This crosspiece holds up the folding back of a sun lounger. Two toothed racks on a swinging prop hook over it, and when the back is lowered its rails rest on it.

Datum: the lounger's centre plane.
- Ends: the inner faces of two 6063 aluminium legs, at 298 mm each side, 50 mm wide.
- Racks: hooked seats of 12.75 mm radius, which cross the part 9 degrees off square. They bear at 231 to 257 mm each side, depending on the position chosen, and come at it from a different angle each time.
- Load: 655 N on each rack at the innermost place. With the back flat, about 540 N from each back rail, at 284 mm.

The teeth slide over it whenever the back is raised. It stands in sun, rain and pool water. 20,000 a year.

Since the racks arrive at a different angle in each position, the part has to be round. The seats set its size: crossing them at 9 degrees, a 25 mm tube fills 25 / cos 9° = 25.3 mm of their 25.5 mm.

That leaves the wall. With both ends held, 655 N at 67 mm from each end gives about 39 Nm at the joints. In 25 mm tube with a 2.5 mm wall that is 43 MPa; with 1.5 mm it would be 63 MPa. Welded 6063 bears only about 65 MPa beside the bead, so the thinner wall would leave no margin. The flat back bears only 14 mm from the ends and bends the tube far less.

It is 6063-T6 round tube, sawn square to 596 mm and welded all round to the legs. The 50 mm faces leave 12.5 mm on each side for the bead. A 3 mm hole underneath vents the closed tube during welding and drains it later. Powder coat covers the whole.

The part in FreeCAD (millimetres):

```python
"""Catch tube."""

import FreeCAD as App
import Part
from FreeCAD import Vector

WIDTH = 640
TUBE_W = 22
HEAVY_WALL = 2.5
CLEAR_W = WIDTH - 2 * TUBE_W
CATCH_D = 25
VENT_D = 3
VENT_X = 230

start = Vector(-CLEAR_W / 2, 0, 0)
axis = Vector(1, 0, 0)
outer = Part.makeCylinder(CATCH_D / 2, CLEAR_W, start, axis)
bore = Part.makeCylinder(CATCH_D / 2 - HEAVY_WALL, CLEAR_W, start, axis)
tube = outer.cut(bore)

vent = Part.makeCylinder(VENT_D / 2, CATCH_D, Vector(VENT_X, 0, 0), Vector(0, 0, -1))

result = tube.cut(vent)
Part.show(result)
```
